We need the hollow link between a gripper's piston and the wedge above it. Measure upwards from the floor of the piston's seat, with the piston at the bottom of its travel.

- Piston seat: 18 mm bore, 4.95 mm deep, with a lead-in over its top 1 mm.
- Wedge seat: 18.2 mm bore, its floor at 35.7 mm.
- An M8 screw passes through and clamps all three; its shank is plain near the piston.
- The link slides 16.05 mm upwards in an 18 mm guide that spans 21 to 33.5 mm and has a rubber ring at 30.25 mm.
- Push: up to 7,230 N, besides the screw's clamping.
- Air at 7 bar stands on both sides of the piston in turn. None may pass round the link's foot or up along the screw.
- 300 a year.

The running surface must be hard, round and smooth for both the guide and its rubber ring. That points to a turned sleeve of 16MnCr5, case-hardened and then ground to 17.95 mm, which leaves 0.05 mm in the guide.

It is 35.7 mm long, the distance between the two seats, with an 8.5 mm bore for the screw. Chamfers at both ends ease it into its seats and through the rubber ring.

Two leak paths need closing at the foot. An outer groove, 15.6 mm in diameter and 2 mm wide, takes a 1.5 mm O-ring against the piston's bore. A counterbore, 10.4 mm in diameter and 2 mm deep, takes another round the screw's shank. Each ring is squeezed by 20%.

The groove and counterbore overlap slightly in height, and that is the weakest section: 106 mm². The push gives 7,230 / 106 = 68 MPa there, before clamping.

CAD program (build123d, mm):

```python
"""Rod. The floor of the piston's seat, from which the brief measures, is at z = 54 here."""

from build123d import *

WEDGE_Z = 87.7
ROD_D = 18
ROD_PLAY = 0.05
ROD_Z = 54
ROD_TOP = WEDGE_Z + 2
ROD_BORE = 8.5
END_RING_Z, END_RING_W, END_RING_D = 56.7, 2, 15.6  # groove for an O-ring 15.5 x 1.5
SCREW_RING_W, SCREW_RING_D = 2, 10.4  # seat for an O-ring 8 x 1.5 on the screw's plain shank


def level(z):
    return Plane.XY.offset(z)


def turned(profile):
    """A solid of revolution about z through (r, z)."""
    with BuildPart() as part:
        with BuildSketch(Plane.XZ):
            Polygon(*profile, align=None)
        revolve(axis=Axis.Z)
    return part.part


ROD_R = (ROD_D - ROD_PLAY) / 2
ROD_PROFILE = [(ROD_R - 0.6, ROD_Z), (ROD_R, ROD_Z + 0.6), (ROD_R, ROD_TOP - 1.2), (ROD_R - 0.6, ROD_TOP)]

with BuildPart() as rod:
    add(turned([*ROD_PROFILE, (ROD_BORE / 2, ROD_TOP), (ROD_BORE / 2, ROD_Z + SCREW_RING_W), (SCREW_RING_D / 2, ROD_Z + SCREW_RING_W), (SCREW_RING_D / 2, ROD_Z)]))
    with BuildSketch(level(END_RING_Z)):
        Circle(ROD_D)
        Circle(END_RING_D / 2, mode=Mode.SUBTRACT)
    extrude(amount=END_RING_W / 2, both=True, mode=Mode.SUBTRACT)

result = rod.part
```
